Design the hand lever of a quarter-turn valve, 2,000 a year, measured from the stem's axis and from the top of the nut it sits on, 66 mm above the pipe's axis: the stem has an M14 end with flats 8.9 mm apart, and a lock nut clamps the lever from above. Pipe clamps beside the valve stand up to 1 mm below the seat, and fingers need 20 mm above them under a grip cover 2 mm thick; the covered lever may reach 190 mm out and 44 mm up. Opposite the grip it must meet two stop lugs on a 28 mm neck, a quarter turn apart, whose tops are 12 mm below the seat, which reach 20.5 mm out and whose faces lie 5.5 mm beside the radial line, with 200 N pushing at the grip's end.

One strip of 3 mm 304 can be handle, crank and stop, laser cut and bent three times at one radius of 3 mm. It is 25 mm wide and reaches 168 mm out. At the stem hole 200 N gives 34 N·m on a section of 298 mm³, or 114 MPa.

A 45° crank lifts the grip by 23.5 mm, which leaves 22.5 mm for fingers over the clamps.

The tab turns down at 15 mm from the axis, 1 mm clear of the neck. It is 11 mm wide, so its edges meet the lugs 90° apart, and reaches 15.5 mm down to overlap them by 3.5. There the force is 34 / 0.0165 = 2.1 kN. Above the lug the tab flares to 18 mm at its bend, where the moment is largest. The strip is quarter hard, as I estimate that annealed strip would yield at this load.

The model, in FreeCAD:

```python
"""Lever. The underside at the stem is z = 0."""

import FreeCAD as App
import Part
from FreeCAD import Vector
from math import radians, tan

PLAY = 0.1  # round the stem's thread, on the radius
TIP_D = 14
TIP_AF = 9
LEVER_T, LEVER_W, LEVER_REACH = 3, 25, 168
CRANK_AT, CRANK_RISE, CRANK_ANGLE = 20, 23.5, 45
BEND_R = 3  # one radius for all three bends
TAB_AT, TAB_W, TAB_DROP, TAB_ROOT_R, SHOULDER_AT = 15, 11, 15.5, 2, 5.5
FLARE_DROP = 10.5  # above the stop lug the tab's rear edge flares to the strip's edge
KNEE_AT = CRANK_AT + CRANK_RISE / tan(radians(CRANK_ANGLE))

side, tab_bend = LEVER_W / 2, TAB_AT - BEND_R
mitre = LEVER_T / 2 * tan(radians(CRANK_ANGLE / 2))


def fillet_at(solid, radius, *centres):
    """Fillet the edges that have their middles at the given points."""
    edges = [e for e in solid.Edges if any(e.CenterOfMass.isEqual(c, 0.01) for c in centres)]
    return solid.makeFillet(radius, edges)


# Stop tab, foot, crank and grip
tab_end_out = Vector(TAB_AT + LEVER_T, 0, -TAB_DROP)
tab_out = Vector(TAB_AT + LEVER_T, 0, LEVER_T)
crank_top = Vector(-CRANK_AT + mitre, 0, LEVER_T)
knee_top = Vector(-KNEE_AT + mitre, 0, CRANK_RISE + LEVER_T)
grip_top = Vector(-LEVER_REACH - side, 0, CRANK_RISE + LEVER_T)
grip_under = Vector(-LEVER_REACH - side, 0, CRANK_RISE)
knee_under = Vector(-KNEE_AT - mitre, 0, CRANK_RISE)
crank_under = Vector(-CRANK_AT - mitre, 0, 0)
tab_in = Vector(TAB_AT, 0, 0)
tab_end_in = Vector(TAB_AT, 0, -TAB_DROP)
strip = Part.Face(Part.makePolygon([
    tab_end_out, tab_out, crank_top, knee_top, grip_top,
    grip_under, knee_under, crank_under, tab_in, tab_end_in, tab_end_out]))
strip.translate(Vector(0, -LEVER_W, 0))
lever = strip.extrude(Vector(0, 2 * LEVER_W, 0))
lever = fillet_at(lever, BEND_R, tab_in, crank_top, knee_under)
lever = fillet_at(lever, BEND_R + LEVER_T, tab_out, crank_under, knee_top)

# Outline from above
z = -2 * CRANK_RISE
edge = Part.makePolygon([
    Vector(side - LEVER_REACH, -side, z),
    Vector(SHOULDER_AT, -side, z),
    Vector(tab_bend, -TAB_W / 2, z),
    Vector(2 * TAB_AT, -TAB_W / 2, z),
    Vector(2 * TAB_AT, side, z),
    Vector(side - LEVER_REACH, side, z)])
end = Part.Arc(Vector(side - LEVER_REACH, side, z),
               Vector(-LEVER_REACH, 0, z),
               Vector(side - LEVER_REACH, -side, z)).toShape()
outline = Part.Face(Part.Wire(edge.Edges + [end])).extrude(Vector(0, 0, 4 * CRANK_RISE))
outline = fillet_at(outline, TAB_ROOT_R, Vector(tab_bend, -TAB_W / 2, 0))
lever = lever.common(outline)

# The tab narrows from its bend to the end that meets the lugs
flare = Part.Face(Part.makePolygon([
    Vector(0, side, -BEND_R),
    Vector(0, TAB_W / 2, -FLARE_DROP),
    Vector(0, TAB_W / 2, -TAB_DROP),
    Vector(0, side, -TAB_DROP),
    Vector(0, side, -BEND_R)])).extrude(Vector(2 * TAB_AT, 0, 0))
flare = fillet_at(flare, TAB_ROOT_R, Vector(TAB_AT, TAB_W / 2, -FLARE_DROP))
lever = lever.cut(flare)

# Two-flat hole for the stem
hole = Part.makeCylinder(TIP_D / 2 + PLAY, LEVER_T)
flats = Part.makeBox(LEVER_W, TIP_AF, LEVER_T, Vector(-LEVER_W / 2, -TIP_AF / 2, 0))
lever = lever.cut(hole.common(flats))

result = lever.removeSplitter()
Part.show(result)
```
